A spring-loaded pin locks two telescoping ladder tubes together. Distances run along it from its tip, when the tip rests on the inner tube's wall.

The outer tube's wall lies from 0.8 to 2 mm, with an 8.6 mm hole; the inner tube's lock hole is 9.5 mm. Both walls are 1.2 mm. The pin runs in an 8.3 mm plastic bore, and its tail in a wall from 52.5 to 55.5 mm. It must stay in that wall when it moves 4.2 mm into the lock hole; it also draws back 2.5 mm.

Two 3.8 mm pegs of a thumb slider cross it at 24.5 and 31.5 mm, and a 3 mm spring pin at 36.5 mm carries the spring, which is 8.6 mm inside. At worst it takes 1,500 N along the tubes, and 2,250 N in a proof test. It gets damp. With 36 in a ladder, we need 1,080,000 a year.

At over a million a year the pin should be one plain diameter, cut from wire. Cold-heading steel C10C is enough: at 8 mm the shear is 1,500 / 50 = 30 MPa, or 45 MPa at proof load. The same 8 mm runs freely in the 8.3 mm bore and inside the spring.

It is 62 mm long. Fully locked, its tail still stands 2.3 mm beyond the rear wall, so it is guided at both ends over the whole stroke.

The three cross holes are parallel, for one drilling set-up: 4 mm for each peg and 3 mm for the spring pin. The nearest is 24.5 mm from the tip, far from the loaded end. A 0.5 mm chamfer on both ends leads the pin into the lock hole and makes it the same either way round until it is drilled.

Zinc plating keeps off rust.

CAD program (CadQuery, mm):

```python
"""Lock pin."""

import cadquery as cq

TUBE_STEP = 4
SHOULDER = 4.5
PIN_D = 8
PIN_L = 62
PIN_CHAMFER = 0.5
PIN_TIP = -SHOULDER - TUBE_STEP / 2
PEG_X = (18, 25)
PEG_D = 4
CROSS_X = 30
CROSS_D = 3
PIN_HOLES = [(PEG_X[0], PEG_D), (PEG_X[1], PEG_D), (CROSS_X, CROSS_D)]


def cross_hole(d, z):
    """Cutter for a hole right through the pin, at height z from its tip."""
    return cq.Workplane("YZ").center(0, z).circle(d / 2).extrude(PIN_D, both=True)


pin = cq.Workplane("XY").circle(PIN_D / 2).extrude(PIN_L).edges("%CIRCLE").chamfer(PIN_CHAMFER)
for x, d in PIN_HOLES:
    pin = pin.cut(cross_hole(d, x - PIN_TIP))

result = pin
```
